- Pivot pin for a pair of clamp links, used at both their ends: 6,000 a year.
- Measured from the pin's middle: a steel piece 22 wide sits centrally, with a 4 mm link on each side whose outer face is at 15.05.
- All holes are reamed to 8 mm and turn on the pin with grease only.
- The links pull with 3,151 N together, against the middle piece.
- At one end of the links, screw heads stand beside the joint. They begin 17.5 from the middle, with their tops 5 below the pin's axis.
- Must come out with hand tools for service. Coolant mist.
- Life: one million swings.

Shear is mild: 3,151 N over two sections of 49.6 mm² is 32 MPa. Bending matters more. If the middle piece loads the pin evenly, it sees about 240 MPa at its centre. That and the wear of a million swings call for a hard pin, and the coolant for a stainless one, so I turn it from 420, harden it and grind it to 7.95.

An E-clip at each end holds it and comes off with hand tools. The grooves are 7 mm across and 0.95 wide, with inner faces 30.2 apart, so the links keep 0.05 of play at each clip.

The length is 38, which leaves almost 3 mm of solid pin outside each groove. The ends do pass over the screw heads, but at 4 mm radius they clear them by 1.

The model, in build123d:

```python
"""Long pin."""

from build123d import *

RUNNING = 0.05  # off the pin's diameter
LINK_PLAY = 0.05  # at each face of the links
EDGE_BREAK = 0.3
ARM_W = 22
LINK_T = 4
LINK_Y = ARM_W / 2 + LINK_PLAY
PIN_HOLE = 8
PIN_D = PIN_HOLE - RUNNING
LONG_PIN_L = 38
LONG_GRIP = 2 * (LINK_Y + LINK_T + LINK_PLAY)
CLIP_GROOVE_D = 7
CLIP_T = 0.9
CLIP_GROOVE_W = CLIP_T + 0.05


def disc(d, z=0, bore=0):
    """Sketch of a circle or ring about the z axis."""
    with BuildSketch(Plane.XY.offset(z)) as outline:
        Circle(d / 2)
        if bore:
            Circle(bore / 2, mode=Mode.SUBTRACT)
    return outline.sketch


def rims(piece, d, *places, axis=Axis.Z):
    """The round edges of diameter d at these places along the axis."""
    round_edges = piece.edges().filter_by(GeomType.CIRCLE)
    return [e for e in round_edges if abs(2 * e.radius - d) < 0.001 and any(abs(e.arc_center.dot(axis.direction) - p) < 0.001 for p in places)]


length = LONG_PIN_L
grip = LONG_GRIP

with BuildPart() as pin:
    Cylinder(PIN_D / 2, length)
    chamfer(rims(pin, PIN_D, -length / 2, length / 2), EDGE_BREAK)
    for side in (-1, 1):
        extrude(disc(PIN_D, side * grip / 2, CLIP_GROOVE_D), side * CLIP_GROOVE_W, mode=Mode.SUBTRACT)

result = pin.part
```
